A motor pod hangs between two robot rods on a small link with three pivots. One design of pin is to serve all three. Measure from the pin's middle.

- Holder: an 8 mm bore, 20 mm long in the two rod ends and 28 mm long in the pod, centred on the pin. The pin must not turn or creep in it.
- Each end rocks in a blind plastic bearing of 8 mm bore, with its mouth at 20 mm and its floor at 27 mm.
- Pressing the bearing into its plate closes the bore by 0.04 mm, and warmth and water close it further.
- Load: up to 300 N across the pin in the pod, shared by both ends.
- Wash water, 0 to 45 °C.
- Yearly need: 600.

One pin for two lengths of holder means a press seat that suits both. It is 8.02 mm across and 26 mm long: it fills the 20 mm bore, and stops 1 mm inside each mouth of the 28 mm one.

Beyond the seat the journals drop to 7.90 mm. The bearing's bore closes to 7.96 when pressed in, which leaves 0.06 mm of play for warmth and water to use up. A full 8 mm journal would jam. The pin is 53.8 mm long, so each end stands 0.1 mm off its bearing's floor.

Stainless 303 turns well and stands the washing. It is turned from both ends, and seat and journals are ground in one set-up so that they share an axis.

In the pod each end carries 150 N about 10.5 mm beyond the press seat: 1.6 Nm / 48 mm³ = 33 MPa.

The model, in OpenSCAD:

```openscad
// Pivot pin.

$fn = 96;

PIVOT_D = 8;
LINK_GAP = 44;
BLOCK_FLOOR = 1.5;
BLOCK_SUNK = 6.5;
// a pressed block closes on its journal, and swells when warm and wet
PIVOT_PLAY = 0.1;
PIVOT_END_PLAY = 0.1;

// A turned profile that is the same at both ends, from its upper half.
function mirrored(half) = concat(
    [for (i = [len(half) - 1 : -1 : 0]) [half[i][0], -half[i][1]]],
    half
);

PIVOT_END = LINK_GAP / 2 + BLOCK_SUNK - BLOCK_FLOOR - PIVOT_END_PLAY;
PIVOT_JOURNAL_R = (PIVOT_D - PIVOT_PLAY) / 2;
PIVOT_PIN = mirrored([
    [4.01, 13],
    [PIVOT_JOURNAL_R, 13.5],
    [PIVOT_JOURNAL_R, PIVOT_END - 0.5],
    [PIVOT_JOURNAL_R - 0.5, PIVOT_END],
    [0, PIVOT_END]
]);

module pin() {
    rotate_extrude()
        polygon(PIVOT_PIN);
}

pin();
```
